This pin is the pivot of one jaw in a hand crimping tool. There are two in each tool, so 6,000 a year.

Measure from the middle of its length. The jaw is 11 mm thick and centred there. A strap lies on each side, and the outer seats of the straps are at ±10.6 mm. All three have ground 12.00 mm holes. The pin must also keep both straps on, and it should come out again for repair. Stay within 15 mm of the middle at each end, so that nothing catches.

At the peak of a crimp the jaw pushes sideways with 22.5 kN, and the two straps hold it equally. The jaw rocks about 16° at each stroke. Expect grit, damp and only occasional oil.

Wear and bending decide this pin. I turn it from 16MnCr5 bar, case-harden it against grit and grind it to 11.97 mm, which leaves 0.03 mm of play in the holes.

It shears in two planes: 22,500 / (2 × 112.5 mm²) = 100 MPa, low for this steel.

It also bends between the straps. Each strap holds 11,250 N at the middle of its seat, 8.1 mm out, and the jaw spreads its push over 11 mm: 11,250 × (8.1 − 2.75) = 60,200 N·mm. Over a section modulus of 168 mm³ that is about 360 MPa, against a yield of about 600 MPa in the core, so the pin holds.

A groove at each end takes a standard 12 mm circlip, so the pin can be removed and needs no head. The grooves are 11.5 mm in diameter and 1.1 mm wide, and start at ±10.6 mm, level with the strap seats. They lie outside the loaded planes.

The length is 27.5 mm. That leaves 2 mm of pin beyond each groove to back up the circlip, and stays within the 15 mm limit. Chamfers of 0.8 mm lead the pin into the straps.

The model, in CadQuery:

```python
"""Jaw pin."""

import cadquery as cq

PLAY = 0.03  # off a ground pin in its ground hole
SIDE_PLAY = 0.2  # the jaw's, between the straps
JAW_T = 11
PIVOT_D = 12
STRAP_T = 6
SPOT_DEPTH = 1
STRAP_Z = (JAW_T + SIDE_PLAY) / 2
CLIP_Z = STRAP_Z + STRAP_T - SPOT_DEPTH
GROOVE_D = 11.5
GROOVE_W = 1.1
JAW_PIN_L, JAW_PIN_CHAMFER = 27.5, 0.8  # a circlip at each end

pin = (
    cq.Workplane("XY")
    .cylinder(JAW_PIN_L, (PIVOT_D - PLAY) / 2)
    .edges("%CIRCLE")
    .chamfer(JAW_PIN_CHAMFER)
)
for z in (CLIP_Z, -CLIP_Z - GROOVE_W):
    groove = (
        cq.Workplane("XY")
        .workplane(offset=z)
        .circle(PIVOT_D)
        .circle(GROOVE_D / 2)
        .extrude(GROOVE_W)
    )
    pin = pin.cut(groove)

result = pin
```
